This end piece joins a servo motor to its machine and carries the front bearing; 20,000 are needed a year, and sizes run from the shaft's axis and the mounting face, z rearward. The machine takes a 100 mm square face, a 95 h7 pilot reaching z -5 and four M8 socket screws from behind, on a 115 circle at 45 degrees, while inside sit a 40 x 7 shaft seal from z -5 and a 52 x 15 bearing from z 4.5, held both ways, which passes on 710 N across and 290 N forward. At z 13.5 it closes a 91 mm housing bore to IP65, against M5 threads at x 45, y 28 and each quarter turn from there and a 3 mm dowel standing 3 out at x 44.5, y -27; windings start at z 19.5 outside a 61 circle and at z 24.5 inside it.

The flange needs true seats in a body full of pockets, so at this volume it is die-cast in A380, and the fits, seats and holes are machined. Eight 3 mm ribs tie the bearing hub to the rim, and the pockets between them stop 4 mm short of the pilot's face.

Forward thrust presses the bearing on a 36 mm lip, 2.5 mm thick, which also stops the seal. A circlip groove behind holds the bearing the other way.

The M5 heads are 5 mm high, so notches 5.5 mm deep sink them below the mounting face. Spot faces at z 11.7 give the M8 heads a machined seat and cut back the step beside them.

A 5 mm spigot with 0.04 mm of play centres the housing. Its groove squeezes a 1.5 mm O-ring cord to 1.2 mm. The hub ends at z 23.5 with a bevel, clear of the windings.

The model, in CadQuery:

```python
"""Front flange."""

from math import cos, radians, sin, tan
import cadquery as cq

FRAME = 100
HALF = FRAME / 2
RECESS, RECESS_BEVEL, LOBE_R = 33, 5, 4
DRAFT, CORE_DRAFT, LEAD_IN = 1, 2, 0.5
BODY_SCREW = (28, 45)
FREE_LOBE = (27, 44.5)  # dowel and cored holes in the lobes without a screw
CLEARANCE = {2: 2.2, 3: 3.4, 5: 5.5}
DOWEL_PROUD = 3
DOWEL_HOLE = 3.1
SPIGOT_L, SPIGOT_PLAY = 5, 0.04
GLAND_W = 2
GLAND_DEPTH = 1.2
GLAND_FROM = 1.2
FLANGE_T, FLANGE_R, FLANGE_STEP = 12, 8, 1
PILOT_D, PILOT_H, MOUNT_PCD, MOUNT_HOLE = 95, 5, 115, 9
SPOT_FACE_D, SPOT_FACE_AT = 14.5, FLANGE_T - 0.3  # seats an ISO 4762 M8 head and its DIN 7980 washer
NOTCH_W, NOTCH_DEPTH, NOTCH_ROOT = 10.5, 5.5, 40.4
FRONT_BEARING, FRONT_BEARING_AT = (25, 52, 15, 33.6), 4.5  # 6205: bore, outside, width, inner ring
SEAL_D = 40
SEAL_W = 7
SEAL_AT = -5
SEAL_STOP_D = 36
BORE_CLIP_GROOVE = (55, 2.15)
FRONT_HUB_D, FRONT_HUB_AT, FRONT_HUB_BEVEL, FRONT_WALL = 60, 23.5, 1, 4  # the bevel keeps its distance from the coils
FRONT_RIBS, RIB_T, FRONT_POCKET_D, FRONT_SPIGOT_BORE = 8, 3, 76, 84
PILOT_RECESSES = ((46.5, 55, 4), (81, 91, 15.5))  # bore, outside, depth of the rings that core out hub and rim
HOUSING_AT = 13.5
FRONT_BORE = 91


def polar(radius, angle, across=0):
    """The point at that radius and angle, shifted sideways by across."""
    c, s = cos(radians(angle)), sin(radians(angle))
    return (radius * c - across * s, radius * s + across * c)


def circle_of(radius, count, start=0):
    return [polar(radius, start + k * 360 / count) for k in range(count)]


QUARTERS = (0, 90, 180, 270)
BODY_SCREWS = [polar(BODY_SCREW[1], a, BODY_SCREW[0]) for a in QUARTERS]
BODY_DOWEL, *FREE_LOBES = [polar(FREE_LOBE[1], a, -FREE_LOBE[0]) for a in QUARTERS]
MOUNT_HOLES = circle_of(MOUNT_PCD / 2, 4, 45)


def turned(*points):
    """An outline of (radius, z) points, revolved about z."""
    return cq.Workplane("XZ").polyline(points).close().revolve(360, (0, 0, 0), (0, 1, 0))


def band(d0, d1, z0, z1):
    """The half section of a plain ring."""
    return [(d0 / 2, z0), (d1 / 2, z0), (d1 / 2, z1), (d0 / 2, z1)]


def rounded_square(size, r):
    return cq.Sketch().rect(size, size).vertices().fillet(r)


def frame_block(z, height, recess=RECESS, lobe_r=LOBE_R):
    """The square of the frame, its corners recessed for the mounting bolts."""
    corner = [(HALF, recess), (recess + RECESS_BEVEL, recess), (recess, recess + RECESS_BEVEL), (recess, HALF)]

    def reach(edge):
        return max(abs(edge.Center().x), abs(edge.Center().y))

    return (
        cq.Workplane("XY", origin=(0, 0, z))
        .polyline([polar(x, a, y) for a in QUARTERS for x, y in corner])
        .close()
        .extrude(height)
        .edges("|Z").filter(lambda e: reach(e) < HALF - 1).fillet(2)
        .edges("|Z").filter(lambda e: reach(e) > HALF - 1).fillet(lobe_r)
    )


def rib_pockets(hub_d, rim_d, ribs):
    """The cored pockets between the radial ribs of a shield."""
    sketch = cq.Sketch().circle(rim_d / 2).circle(hub_d / 2, mode="s")
    for k in range(ribs // 2):
        sketch = sketch.rect(FRAME, RIB_T, angle=k * 360 / ribs, mode="s")
    return sketch.vertices().fillet(2).reset()


def blind_hole(d, depth):
    """A drilled hole along -z with its 118 degree point."""
    return turned((0, 0), (d / 2, 0), (d / 2, -depth), (0, -depth - 0.3 * d))


def spigot_wall(bore, root, way):
    """The outside of a spigot that enters bore, with its O-ring groove, from its root to its tip."""
    r, floor = (bore - SPIGOT_PLAY) / 2, bore / 2 - GLAND_DEPTH
    wall = [(r, 0), (r, GLAND_FROM), (floor, GLAND_FROM), (floor, GLAND_FROM + GLAND_W), (r, GLAND_FROM + GLAND_W),
            (r, SPIGOT_L - LEAD_IN), (r - LEAD_IN, SPIGOT_L)]
    return [(x, root + way * z) for x, z in wall]


PILOT_WALL = [(PILOT_D / 2 - LEAD_IN, -PILOT_H), (PILOT_D / 2, LEAD_IN - PILOT_H), (PILOT_D / 2, 0)]


def flange_bore():
    """From the front: the oil seal's seat, the lip that stops it, and the bearing's seat."""
    r = FRONT_BEARING[1] / 2
    return [(SEAL_D / 2 + LEAD_IN, -PILOT_H), (SEAL_D / 2, 1 - PILOT_H), (SEAL_D / 2, SEAL_AT + SEAL_W), (SEAL_STOP_D / 2, SEAL_AT + SEAL_W),
            (SEAL_STOP_D / 2, FRONT_BEARING_AT), (r, FRONT_BEARING_AT), (r, FRONT_HUB_AT - LEAD_IN), (r + LEAD_IN, FRONT_HUB_AT)]


def front_flange_casting():
    lean = FLANGE_T * tan(radians(DRAFT))
    flange = (
        cq.Workplane("XY")
        .placeSketch(
            rounded_square(FRAME - 2 * lean, FLANGE_R - lean),
            rounded_square(FRAME, FLANGE_R).moved(cq.Location(cq.Vector(0, 0, FLANGE_T))),
        )
        .loft(ruled=True)
        .union(frame_block(FLANGE_T, HOUSING_AT - FLANGE_T, RECESS + FLANGE_STEP))
    )
    # Notches that sink the heads of the body screws
    notch = (
        cq.Workplane("XY")
        .center(NOTCH_ROOT + NOTCH_W, BODY_SCREW[0])
        .slot2D(2 * NOTCH_W, NOTCH_W)
        .extrude(NOTCH_DEPTH, taper=CORE_DRAFT)
    )
    for angle in QUARTERS:
        flange = flange.cut(notch.rotate((0, 0, 0), (0, 0, 1), angle))
    # Pilot, spigot and bearing hub
    flange = flange.union(turned((0, -PILOT_H), *PILOT_WALL, (0, 0)))
    flange = flange.union(turned(*spigot_wall(FRONT_BORE, HOUSING_AT, 1), (FRONT_SPIGOT_BORE / 2 + 0.4, HOUSING_AT + SPIGOT_L),
                                 (FRONT_SPIGOT_BORE / 2, HOUSING_AT + 1), (FRONT_SPIGOT_BORE / 2 - 1, HOUSING_AT)))
    flange = flange.union(turned((0, HOUSING_AT), (FRONT_HUB_D / 2 - 0.1, HOUSING_AT), (FRONT_HUB_D / 2 - 0.4, FRONT_HUB_AT - FRONT_HUB_BEVEL),
                                 (FRONT_HUB_D / 2 - 0.4 - FRONT_HUB_BEVEL, FRONT_HUB_AT), (0, FRONT_HUB_AT)))
    # Pockets between the ribs, in the pilot and in the free lobes
    pockets = (
        cq.Workplane("YX", origin=(0, 0, HOUSING_AT))
        .placeSketch(rib_pockets(FRONT_HUB_D, FRONT_POCKET_D, FRONT_RIBS))
        .extrude(HOUSING_AT + PILOT_H - FRONT_WALL, taper=CORE_DRAFT)
        .faces("<Z").edges().fillet(1)
    )
    flange = flange.cut(pockets)
    for bore, outside, depth in PILOT_RECESSES:
        recess = cq.Sketch().trapezoid((outside - bore) / 2, depth, 87.5).vertices(">Y").fillet(1).reset()
        centre = cq.Location(cq.Vector((bore + outside) / 4, depth / 2 - PILOT_H, 0))
        flange = flange.cut(cq.Workplane("XZ").placeSketch(recess.moved(centre)).revolve(360, (0, 0, 0), (0, 1, 0)))
    lobe_core = turned((0, 0), (3.5, 0), (3.1, 7), (0, 7))
    for x, y in (BODY_DOWEL, *FREE_LOBES):
        flange = flange.cut(lobe_core.translate((x, y, 0)))
    return flange


clip_z = FRONT_BEARING_AT + FRONT_BEARING[2]
result = (
    front_flange_casting()
    .cut(turned((0, -PILOT_H), *flange_bore(), (0, FRONT_HUB_AT)))
    .cut(turned(*band(0, BORE_CLIP_GROOVE[0], clip_z, clip_z + BORE_CLIP_GROOVE[1])))
    .copyWorkplane(cq.Workplane("XY", origin=(0, 0, HOUSING_AT)))
    .pushPoints(MOUNT_HOLES)
    .cboreHole(MOUNT_HOLE, SPOT_FACE_D, HOUSING_AT - SPOT_FACE_AT)
    .pushPoints(BODY_SCREWS)
    .hole(CLEARANCE[5])
    .cut(blind_hole(DOWEL_HOLE, DOWEL_PROUD + 1).translate((*BODY_DOWEL, HOUSING_AT)))
)
```
